- Shows a centrifuge rotor's speed and load limits to someone looking down on it, and covers three screws that users should leave alone.
- It lies on the rotor's flat top. Datum: that face and the rotor's axis.
- A boss 18 mm across rises 3 mm in the middle.
- Six openings begin 19.5 mm from the axis. Their edges are broken by 0.3 mm, so the flat ends at 19.2 mm. Buckets are drawn out past their edges, and pass as little as 0.4 mm above the face there.
- The screws lie at 16 mm radius. Their heads are 9 mm across, sunk 0.2 mm, with 2.5 mm hexagon sockets.
- Turns at 4,000 rpm; wiped with detergent and 70% ethanol.
- 400 a year.

Only 0.4 mm is free where the buckets pass, so this has to be thin sheet: 0.3 mm 5052 aluminium, glued down flat. It is laser-cut, since it is a plain ring of one thickness, then tumbled to take off the edges and painted grey as a ground for the print.

The outside is 38.5 mm, which keeps the edge 0.25 mm back from the openings' walls. It reaches 0.05 mm past the flat, over their broken edges; so short a lip needs no glue under it, and the buckets still pass at least 0.1 mm above it. The hole is 21 mm and clears the boss by 1.5 mm all round. The band between them runs from 10.5 to 19.25 mm radius. It covers all three hexagon sockets, so no key goes in without lifting the disc; only the outer rims of the screw heads show.

The model, in FreeCAD:

```python
"""Rating disc."""

import FreeCAD as App
import Part
from FreeCAD import Vector

DISC_D, DISC_HOLE, DISC_T = 38.5, 21, 0.3

disc = Part.makeCylinder(DISC_D / 2, DISC_T)
disc = disc.cut(Part.makeCylinder(DISC_HOLE / 2, DISC_T))

result = disc
Part.show(result)
```
